- Cross rib inside a welded steel beam that carries a patient couch as a cantilever. It keeps the beam's two webs upright and apart.
- Datum: underside of the top plate, on the beam's middle.
- Web inner faces: 120 mm to either side. Where the ribs stand, the webs reach at least 134 mm down.
- The webs are welded to the top plate along their inner corners, and these welds must run past the rib.
- A cable bundle about 35 mm wide and 30 mm high runs along the beam, centred 65 mm down.
- Load: a 210 kg patient sitting 305 mm off the middle twists the beam with 2.06 kN × 0.305 m = 630 N·m.
- Indoors, under covers. 120 a year.

A flat plate welded in on three sides does this job. It is laser-cut from 20 mm S235, which welds readily to the rest of the beam, and is painted with it afterwards.

The rib is 240 mm wide to meet both webs and 125 mm deep. That keeps it 9 mm inside the shallowest web edge, so one size suits all three places.

Both upper corners are cut off by 20 × 20 mm. The long welds between webs and top plate pass through there without a break.

The cables need a way through, so the middle has a window 170 × 60 mm, from 35 to 95 mm down. Its 25 mm corner radii avoid sharp notches. Strips of 35 mm above and at the sides, and 30 mm below, remain as a closed frame against the twist.

CAD program (CadQuery, mm):

```python
"""Beam rib."""

import cadquery as cq

BEAM_T = 20
BEAM_WEB_X = 120

window = (
    cq.Workplane("XZ", origin=(0, 0, -65))
    .rect(170, 60)
    .extrude(-BEAM_T)
    .edges("|Y")
    .fillet(25)
)

rib = (
    cq.Workplane("XZ")
    .polyline([
        (BEAM_WEB_X, -125),
        (BEAM_WEB_X, -20),
        (BEAM_WEB_X - 20, 0),
        (-(BEAM_WEB_X - 20), 0),
        (-BEAM_WEB_X, -20),
        (-BEAM_WEB_X, -125),
    ])
    .close()
    .extrude(-BEAM_T)
    .cut(window)
)

result = rib
```
